Robot gripper fingers touch the object through an exchangeable tip; this is that tip, without its rubber.

- It lies on the flat inner face of a finger blade, 18.4 mm wide. Along the finger, measured from its pivot, the blade ends at 52 mm.
- The blade is 6.5 mm thick and has two countersunk holes for M3 screws on its middle line, at 35 and 45 mm. The screws come from the blade's outer side.
- A 1 mm rubber pad is bonded to the front and must be fully supported.
- When the gripper is shut, the two blades are 10.2 mm apart, and the pads should then just meet.
- Gripping area wanted: about 20 × 30 mm, reaching a little past the blade's end.
- Force up to 90 N, anywhere on the pad.
- Two per gripper: 200 a year, indoors.

The closed gap sets the thickness. Half of 10.2 mm, less 1 mm of rubber, leaves 4.1 mm, so 4 mm plate fits without milling. I cut it by laser from 6061-T6, tumble the edges and anodise it.

The outline is 20 × 30 mm with 2.5 mm corners, from 27 to 57 mm along the finger. It stands 5 mm past the blade, so the tip touches small objects before the finger does. With all 90 N at the very end, the bending stress at the blade's edge is 90 × 5 / (20 × 4² / 6) = 8 MPa, which is little for this alloy.

Two M3 holes are tapped right through at 35 and 45 mm. An M3 × 10 screw through the 6.5 mm blade reaches 3.5 mm into the tip: seven turns, and its end stays 0.5 mm below the rubber. Apart from these two holes, the front remains flat under the whole pad.

CAD program (CadQuery, mm):

```python
"""Fingertip."""

import cadquery as cq

TIP_THICK = 4
TIP_FROM = 27
TIP_TO = 57
TIP_WIDTH = 20
TIP_SCREWS = (35, 45)

result = (
    cq.Workplane("XY")
    .center(0, (TIP_FROM + TIP_TO) / 2)
    .rect(TIP_WIDTH, TIP_TO - TIP_FROM)
    .extrude(TIP_THICK)
    .edges("|Z")
    .fillet(2.5)
    .cut(
        cq.Workplane("XY")
        .pushPoints([(0, y) for y in TIP_SCREWS])
        .circle(3 / 2)
        .extrude(TIP_THICK)
    )
)
```
